One upright panel a year, to carry a robot's power link and small electrics under its deck.

Datum: centre line y = 0, ground z = 0, x forward. The mounting face is x = 224 and looks forward. Positions (y, z):

- link socket, M3: (-40, 198), (-40, 179)
- funnel above it, 3 mm screws: (-64, 242), (-16, 242)
- main fuse, on the back, M4: (2, 236), (2, 174)
- lamp and charging fuse, 12 mm bushes: (-78, 215), (-78, 182)
- receiver, 30 wide, centred at (48, 215), held by two 4.8 mm ties 28 apart

Below stand two frame rails, 20 wide, tops at z = 53, centred on y = ±85. Above is a steel rib, underside z = 297, from x = 257 to 285. Weld nuts hang under it at x = 269, y = -70, 0 and 70, 13 across.

Leads pass below z = 160 near the centre line. Pulling the link takes about 50 N.

Everything mounts in one upright plane, so this is a 2 mm S235 sheet, laser-cut with every hole, and welded in.

The face covers y = ±92 and z = 162 to 275, which takes in all the parts. Below it only two legs, 14 mm wide, go down to the rails; the space between them stays open for the leads. Where they join the face, 8 mm radii soften the corners.

The link is pulled upward, so the top is held too. Two ears fold forward and lie flat under the rib, overlapping it by 23 mm for a weld. They stand at y = -92 to -78 and 26 to 56, which misses the weld nuts. Both ears share one bend line, so one stroke of the brake folds them, with a 2 mm inside radius.

Four upright slots, 8.8 x 3 mm, let the ties pass round the receiver. The bush holes are 12.2 mm.

The model, in CadQuery:

```python
"""Link panel."""

import cadquery as cq

DECK_Z = 300
BOTTOM = 30  # lower edge of the walls
RING_T = 3
RIB_T = 3
TUBE_W = 20
END_RAIL_Y = 85
CLEAR = {3: 3.4, 4: 4.5, 5: 5.5, 6: 6.6, 8: 9}  # clearance holes, ISO 273
PANEL_X, PANEL_T, PANEL_Y, PANEL_LOW, PANEL_HIGH = 222, 2, (-92, 92), 162, 275
PANEL_EARS, PANEL_EAR_X, PANEL_LEG_W = [(-92, -78), (26, 56)], 280, 14
LINK_Y, LINK_Z, LAMP_Y, LAMP_Z = -40, 212, -78, 215
SB50_HOLES = (-14, -33)
GUIDE_Z = 236
GUIDE_SCREWS = (48, 6)
FUSE_Y = 2
FUSE_Z = 205
FUSE_SCREWS = 62
CHARGE_FUSE_Z = 182
RADIO_Y = 48
RADIO_Z = 215
RADIO_W = 30
TIE_W, TIE_T, TIES_APART = 4.8, 1.3, 28
PANEL_BUSH_D = 12
BUSH_PLAY = 0.2
TUBE_Z = BOTTOM + RING_T + TUBE_W / 2
TUBE_TOP = TUBE_Z + TUBE_W / 2
PANEL_TOP = DECK_Z - RIB_T


def grid(size, x=0, y=0):
    return [(x + i * size[0] / 2, y + j * size[1] / 2) for i in (-1, 1) for j in (-1, 1)]


GUIDE_HOLES = [(side * GUIDE_SCREWS[0] / 2, GUIDE_SCREWS[1]) for side in (1, -1)]


def link_panel_face():
    """The panel's upright face in y and z, with two legs that stand on the end rails."""
    leg = END_RAIL_Y - PANEL_LEG_W / 2  # inner side of the legs
    return (
        cq.Workplane("YZ", origin=(PANEL_X, 0, 0))
        .polyline([
            (PANEL_Y[0], TUBE_TOP),
            (-leg, TUBE_TOP),
            (-leg, PANEL_LOW),
            (leg, PANEL_LOW),
            (leg, TUBE_TOP),
            (PANEL_Y[1], TUBE_TOP),
            (PANEL_Y[1], PANEL_HIGH),
            (PANEL_Y[0], PANEL_HIGH),
        ])
        .close()
        .extrude(PANEL_T)
        .edges("|X exc (<Z or >Z)")
        .fillet(8)
        .pushPoints([(LAMP_Y, LAMP_Z), (LAMP_Y, CHARGE_FUSE_Z)])
        .circle((PANEL_BUSH_D + BUSH_PLAY) / 2)
        .cutBlind(PANEL_T)
        .pushPoints([(LINK_Y, LINK_Z + z) for z in SB50_HOLES] + [(LINK_Y + y, GUIDE_Z + z) for y, z in GUIDE_HOLES])
        .circle(CLEAR[3] / 2)
        .cutBlind(PANEL_T)
        .pushPoints([(FUSE_Y, FUSE_Z + side * FUSE_SCREWS / 2) for side in (1, -1)])
        .circle(CLEAR[4] / 2)
        .cutBlind(PANEL_T)
        .pushPoints(grid((RADIO_W + TIE_T, TIES_APART), RADIO_Y, RADIO_Z))
        .slot2D(TIE_W + 4, TIE_T + 1.7, 90)
        .cutBlind(PANEL_T)
    )


bend = 2 * PANEL_T
panel = link_panel_face()
for start, end in PANEL_EARS:
    ear = (
        cq.Workplane("XZ", origin=(0, start, 0))
        .moveTo(PANEL_X, PANEL_HIGH)
        .lineTo(PANEL_X, PANEL_TOP - bend)
        .tangentArcPoint((PANEL_X + bend, PANEL_TOP), relative=False)
        .lineTo(PANEL_EAR_X, PANEL_TOP)
        .lineTo(PANEL_EAR_X, PANEL_TOP - PANEL_T)
        .lineTo(PANEL_X + bend, PANEL_TOP - PANEL_T)
        .tangentArcPoint((PANEL_X + PANEL_T, PANEL_TOP - bend), relative=False)
        .lineTo(PANEL_X + PANEL_T, PANEL_HIGH)
        .close()
        .extrude(start - end)
    )
    panel = panel.union(ear)

result = panel
```
